A portable induction heater has a shoulder-carried mains power unit. This part is its floor and both ends, under a U-shaped cover. In mm: x and y from the middle, z up from the underside.

- Cover: 83 wide inside, x ±100, roof at z 134; M3 screws each side at x ±84, z 7 and x ±90, z 65.
- Floor, M3: circuit board and feet at (±83,±33), heat sink at (±18,22).
- Front, outer face x -97, as (y,z): 60 mm fan (0,78), 4.8 mm screws (25,53) and (-25,103); M20 gland (-20,21); M4 earth (20,118).
- Rear, x 97: air outlet (9,76); M16 gland (-24,53); 19 x 12.7 switch (-20,111); sink stay, M3, (14,111) and (26,111); M4 earth (-2,37).
- 100 N strap jerk through the cover; hard set-downs.
- IP20; touchable metal earthed.
- 3,000 a year. Our folder can't make channels deeper than wide.

The base has to carry the inverter, close both ends and give every touchable panel an earth. Folded steel does all three. I use 1 mm DC01, laser cut as one blank, folded and powder coated, with the earth studs' seats masked.

Floor and ends form a U 194 mm wide and 133 mm deep, which the folder can close. Six 14 mm flanges, two on the floor and four on the ends, stiffen the edges and carry the cover's screws. A 2 mm gap separates them at each corner, so they fold without meeting.

An M3 thread would have only two turns in 1 mm sheet, so the flanges have 4.2 mm holes for clinch nuts. Eight screws share the 100 N jerk, 12.5 N each on average.

The chassis is 82.2 mm wide. That leaves 0.4 mm a side inside the cover for the coating. Each grille is three rings of slots 3.5 mm wide, which pass air but no finger.

CAD program (CadQuery, mm):

```python
"""Chassis. Its underside is at z = 7 here, so every z is 7 more than in the brief."""

import math

import cadquery as cq

SIDES = (1, -1)
BOX_W = 85
FLOOR_Z = 7
SHEET, BEND_R, COVER_PLAY = 1, 1, 0.4  # the play leaves room for the powder coat
END_X, SIDE_Y, END_TOP = 97, BOX_W / 2 - SHEET - COVER_PLAY, 140
FLANGE, FLOOR_FLANGE_L, END_FLANGE_Z = 14, 186, 23
COVER_SCREWS = [(-84, 14), (84, 14), (-90, 72), (90, 72)]  # x, z
CLINCH_HOLE = 4.2
SPACER_D = 5.4
COVER_HOLE = 4
POSTS = [(83 * i, 33 * j) for i in SIDES for j in SIDES]  # feet, and the board's standoffs over them
GRILLE_AT = {-1: (0, 85), 1: (9, 83)}  # y, z of the inlet before the fan, and of the outlet behind the sink's fins
GRILLE_R, GRILLE_SLOT, GRILLE_ARC = (12, 18.5, 25), 3.5, (48, 62, 70)
LINK_AT, LINK_HOLE = (-20, 28), 20.5  # y, z; M20 x 1.5 gland
CORD_AT, CORD_HOLE = (-24, 60), 16.5  # M16 x 1.5 gland
ROCKER_AT = (-20, 118)
ROCKER_BODY = (19, 12.7)
ROCKER_PLAY = 0.4
EARTH_AT = {1: (-2, 44), -1: (20, 125)}
EARTH_HOLE = 4
BOX_FAN, FAN_SCREW_CLEAR = (60, 15, 50, 4.3), 5.2  # size, depth, pitch and bore of its holes
FAN_SCREWS = [(GRILLE_AT[-1][0] + s * BOX_FAN[2] / 2, GRILLE_AT[-1][1] - s * BOX_FAN[2] / 2) for s in SIDES]  # on a diagonal
SINK_Y = 10
SINK_FOOT = (7, 17)
SINK_POSTS = [(x, SINK_Y + sum(SINK_FOOT) / 2) for x in (18, -18)]  # its screws from the chassis
STAY_Y = 20
STAY_NUTS = [(STAY_Y + 6 * s, 118) for s in SIDES]


def channel(workplane, half, base, tips):
    """The section of a U of the box's sheet, from its outside sizes."""
    way = 1 if tips > base else -1
    bend = BEND_R + SHEET
    inner, flat = half - SHEET, half - bend
    floor, leg = base + way * SHEET, base + way * bend
    return (
        workplane.moveTo(-half, tips)
        .lineTo(-half, leg)
        .tangentArcPoint((-flat, base), relative=False)
        .lineTo(flat, base)
        .tangentArcPoint((half, leg), relative=False)
        .lineTo(half, tips)
        .lineTo(inner, tips)
        .lineTo(inner, leg)
        .tangentArcPoint((flat, floor), relative=False)
        .lineTo(-flat, floor)
        .tangentArcPoint((-inner, leg), relative=False)
        .lineTo(-inner, tips)
        .close()
    )


def slot_arc(workplane, center, r, middle, arc):
    """A round-ended slot along an arc, added to the workplane's wires."""

    def at(radius, angle):
        a = math.radians(angle)
        return center[0] + radius * math.cos(a), center[1] + radius * math.sin(a)

    r_in, r_out = r - GRILLE_SLOT / 2, r + GRILLE_SLOT / 2
    start, stop = middle - arc / 2, middle + arc / 2
    return (
        workplane.moveTo(*at(r_in, start))
        .threePointArc(at(r_in, middle), at(r_in, stop))
        .tangentArcPoint(at(r_out, stop), relative=False)
        .threePointArc(at(r_out, middle), at(r_out, start))
        .tangentArcPoint(at(r_in, start), relative=False)
        .close()
    )


def end_holes(end):
    """All that is cut out of an end wall, in y and z."""
    holes = cq.Workplane("YZ", origin=(end * (END_X - SHEET / 2), 0, 0))
    for r, arc in zip(GRILLE_R, GRILLE_ARC):
        for middle in (0, 90, 180, 270):
            holes = slot_arc(holes, GRILLE_AT[end], r, middle, arc)
    for at, d in (LINK_AT, LINK_HOLE) if end < 0 else (CORD_AT, CORD_HOLE), (EARTH_AT[end], EARTH_HOLE):
        holes = holes.moveTo(*at).circle(d / 2)
    if end > 0:
        holes = holes.moveTo(*ROCKER_AT).rect(ROCKER_BODY[0] + ROCKER_PLAY, ROCKER_BODY[1] + ROCKER_PLAY)
        places, d = STAY_NUTS, COVER_HOLE
    else:
        places, d = FAN_SCREWS, FAN_SCREW_CLEAR
    for at in places:
        holes = holes.moveTo(*at).circle(d / 2)
    return holes.extrude(SHEET, both=True)


flat_y = SIDE_Y - SHEET - BEND_R
chassis = channel(cq.Workplane("XZ"), END_X, FLOOR_Z, END_TOP).extrude(flat_y, both=True)
chassis = chassis.union(
    channel(cq.Workplane("YZ"), SIDE_Y, FLOOR_Z, FLOOR_Z + FLANGE).extrude(FLOOR_FLANGE_L / 2, both=True)
)
for end in SIDES:
    flanges = channel(
        cq.Workplane("YX", origin=(0, 0, END_FLANGE_Z)), SIDE_Y, end * END_X, end * (END_X - FLANGE)
    ).extrude(END_FLANGE_Z - END_TOP)
    chassis = chassis.union(flanges).cut(end_holes(end))
chassis = chassis.cut(
    cq.Workplane("XZ").pushPoints(COVER_SCREWS).circle(CLINCH_HOLE / 2).extrude(BOX_W, both=True)
)
for places, d in (POSTS, CLINCH_HOLE), (SINK_POSTS, SPACER_D):
    chassis = chassis.cut(cq.Workplane("XY").pushPoints(places).circle(d / 2).extrude(FLOOR_Z + 2 * SHEET))

result = chassis
```
